Stones that fall inside a dredger's track can strike the turning end of its drive. Please design a shield for it.

It bolts to a flat wall with three M12 threads in a row, 100 mm apart, at 320 mm out from the track's middle plane. The drive's axis is 540 mm beyond the wall, level with the middle thread. The hub's end is 274 mm across and lies 200 mm out. The belt passes round the axis with its inner face at a radius of 250 mm, and its edge is 450 mm out; keep inside both.

A stone may lean on the free end with 500 N. The shield must not touch the hub then, and one person should be able to take it off. Fresh water and silt. Two a year.

One bent sheet does it: a 100 mm flange on the wall and a flat tongue 755 mm long over the hub. In 8 mm aluminium 5052 it weighs about 5 kg, bends without cracking at an inside radius of 12 mm, and does not rust where paint gets chipped.

The tongue is 300 mm wide, so it covers the 274 mm hub. Its end corners are rounded to 110 mm, which keeps it about 27 mm inside the belt.

It stands 390 mm out. A 500 N push at the tip gives 378 N m, or 118 MPa, and bends the tongue by some 80 mm; the flange's own bending adds about 20. The gap to the hub is 182 mm, so about 80 mm remains. A stiffer guard would need ribs that catch silt.

The three 13.5 mm holes sit 70 mm down the flange. The belt closes the end, so a socket reaches them from beside the tongue, past its upper edge.

The model, in build123d:

```python
"""Drive guard.

x runs from the wall toward the drive's axis, and y along the row of threads from the middle one.
z runs inward from the tongue's outer face, which lies 390 mm out from the track's middle plane.
"""

from math import dist
from build123d import *

BULKHEAD_U = -540
YOKE_V = 150
HUB_COVER_U = (-240, 215)
HUB_COVER_NOSE = 110
GUARD_W, GUARD_T, GUARD_FLANGE, GUARD_BEND, GUARD_BOLT_W, GUARD_BOLTS_V = 390, 8, 100, 12, 320, (-100, 0, 100)
CLEAR = {4: 4.5, 6: 6.6, 8: 9, 10: 11, 12: 13.5, 16: 17.5, 20: 22, 24: 26}
X = Vector(1, 0, 0)
ON_FLOOR = (Align.CENTER, Align.CENTER, Align.MIN)


def outline(points, radius=0, mode=Mode.ADD):
    points = list(points)
    if sum(a[0] * b[1] - b[0] * a[1] for a, b in zip(points, points[1:] + points[:1])) < 0:
        points.reverse()
    face = Face(Wire.make_polygon(points))
    add(face.fillet_2d(radius, face.vertices()) if radius else face, mode=mode)


def corners_at(sketch, *points):
    return [v for v in sketch.vertices() if any(dist((v.X, v.Y), p) < 0.01 for p in points)]


def bore(diameter, start, way, depth):
    with Locations(Plane(start, z_dir=way)):
        Cylinder(diameter / 2, depth, align=ON_FLOOR, mode=Mode.SUBTRACT)


GUARD_L = HUB_COVER_U[1] - BULKHEAD_U

with BuildPart() as guard:
    with BuildSketch(Plane.XZ) as side:
        outline([(0, 0), (GUARD_L, 0), (GUARD_L, GUARD_T), (GUARD_T, GUARD_T), (GUARD_T, GUARD_FLANGE), (0, GUARD_FLANGE)])
        fillet(corners_at(side, (0, 0)), GUARD_BEND + GUARD_T)
        fillet(corners_at(side, (GUARD_T, GUARD_T)), GUARD_BEND)
    extrude(amount=YOKE_V, both=True)
    fillet(guard.edges().filter_by(Axis.Z).group_by(Axis.X)[-1], HUB_COVER_NOSE)
    for v in GUARD_BOLTS_V:
        bore(CLEAR[12], (0, v, GUARD_W - GUARD_BOLT_W), X, GUARD_T)

result = guard.part
```
